- The gripping surface of a prosthetic thumb. It must hold cutlery, cards and keys without slipping, and soften knocks on the thumb's end.
- Datum: the thumb's end joint; y along the tip, z to the gripping side (mm).
- Seat on the hard nylon tip, given at the middle of its width, from where its faces fall away by 1° toward both sides (mould draft): a step at y 11.5; a slope from (11.5, 5.6) to (26.5, 1.3); an end face from there to (28, -7). Inner corners have 2 mm radius.
- At the step the hard tip is 19.8 wide and reaches z 10.2. The pad should continue that outline.
- On the back, nothing may stand beyond a line from (13.5, -4.6) to (32, -3.1).
- Room: up to y 35.
- Load: 40 N on the gripping face; skin oils, soap.
- 400 a year.

Grip and cushioning both ask for a thick, soft layer, and skin oils rule out natural rubber. NBR resists them, and it is pressed in a mould that parts down the pad's middle.

The pad fills the seat and continues the hard tip's outline, so no edge catches at the step. Over the gripping face it is about 5 mm thick, enough to shape itself round a key under 40 N. Just past the step it is about 19 mm wide, as it lies above the tip's widest line; it reaches 19.5 mm near y 18 and narrows to a rounded end.

It also wraps the end of the tip and finishes 31 mm from the joint. That puts about 4 mm of rubber where the thumb meets a table first. The step and the wrapped end support the bond, since a push along the thumb presses the pad against its seat and does not only shear the adhesive. The pad's own seat faces are straight, so the tip's draft leaves a wedge that grows to 0.18 mm at the sides; the adhesive must be a grade that fills it.

The back is cut flat along the given line, level with the hard tip.

The part in CadQuery (millimetres):

```python
"""Thumb pad."""

import math
import cadquery as cq

THUMB_TIP = [(4, -5.6, 9.4, 8.4, 2.8), (11, -5.4, 10.2, 9.9, 2.6), (18, -5, 8.8, 9.9, 2.6), (24, -4.6, 6.6, 8.5, 2.5), (28, -3.8, 4.5, 6.2, 2.4),
             (30.2, -2.4, 2.6, 3.4, 2.2), (31, -0.6, 0.6, 0.8, 2)]
THUMB_PAD, NAIL = [(11.5, 14), (11.5, 5.6), (26.5, 1.3), (28, -7), (34, -7), (34, 14)], [(11, -7), (13.5, -4.6), (32, -3.1), (32, -7)]


def section(y, z0, z1, width, n, slope):
    """The outline across Y at y: z0 to z1 high, width to either side of the middle. n: 2 an ellipse, 3 full, 6 nearly square. Both halves lean in from the middle by slope, the draft."""
    z, half, edges = (z0 + z1) / 2, (z1 - z0) / 2, []
    lean = min(slope * width, 0.6 * half)
    turns = [k * math.pi / 400 for k in range(401)]
    rise = [abs(math.sin(t)) ** (2 / n) if 0 < k < 400 else 0 for k, t in enumerate(turns)]
    for high in (width, -width):
        fine = [(high * r, y, z + (half - lean * r) * math.copysign(abs(math.cos(t)) ** (2 / n), math.cos(t))) for t, r in zip(turns, rise)]
        run = [0]
        for a, b in zip(fine, fine[1:]):
            run.append(run[-1] + math.dist(a, b))
        points = [cq.Vector(*fine[0])]
        for k in range(1, 12):
            s = run[-1] * k / 12
            i = sum(d <= s for d in run) - 1
            a, b = cq.Vector(*fine[i]), cq.Vector(*fine[i + 1])
            points.append(a + (b - a) * ((s - run[i]) / (run[i + 1] - run[i])))
        points.append(cq.Vector(*fine[-1]))
        ways = [cq.Vector(way * high, 0, -lean).normalized() * (run[-1] / 12) for way in (1, -1)]
        edges.append(cq.Edge.makeSpline(points, tangents=ways, parameters=list(range(13)), scale=False))
    return cq.Wire.assembleEdges(edges)


def even(rows):
    """Rows at even steps, on curves that pass through the given ones and never overshoot them: a loft through uneven sections bulges."""
    steps = [math.hypot(b[0] - a[0], max(abs(v - u) for u, v in zip(a[1:4], b[1:4]))) for a, b in zip(rows, rows[1:])]
    rates = [[(v - u) / h for u, v in zip(a, b)] for a, b, h in zip(rows, rows[1:], steps)]
    slopes = [rates[0], *([2 * p * q / (p + q) if p * q > 0 else 0 for p, q in zip(a, b)] for a, b in zip(rates, rates[1:])), rates[-1]]
    out, count = [], 24
    for i in range(count):
        s, k = i * sum(steps) / (count - 1), 0
        while k < len(steps) - 1 and s > steps[k]:
            s, k = s - steps[k], k + 1
        t, h = s / steps[k], steps[k]
        out.append([(1 + 2 * t) * (1 - t) ** 2 * a + t * (1 - t) ** 2 * h * p + t * t * (3 - 2 * t) * b + t * t * (t - 1) * h * q
                    for a, b, p, q in zip(rows[k], rows[k + 1], slopes[k], slopes[k + 1])])
    return out


def body(rows):
    """A smooth solid along Y through rows (y, z0, z1, width, n)."""
    rows = even(rows)
    near = [(rows[max(k - 1, 0)], rows[min(k + 1, len(rows) - 1)]) for k in range(len(rows))]
    steep = [min(math.hypot(1, max(abs(b[1] - a[1]), abs(b[2] - a[2])) / (b[0] - a[0])), 4) for a, b in near]
    return cq.Solid.makeLoft([section(*r, math.tan(math.radians(1.5)) * s) for r, s in zip(rows, steep)])


thumb_pad = (
    cq.Workplane("YZ")
    .polyline(THUMB_PAD).close()
    .extrude(12, both=True)
    .edges("|X")
    .edges(cq.selectors.BoxSelector((-1, 11, 1), (1, 27, 6)))
    .fillet(2)
)
nail = cq.Workplane("YZ").polyline(NAIL).close().extrude(12, both=True)

result = cq.Workplane(obj=body(THUMB_TIP)).intersect(thumb_pad).cut(nail)
```
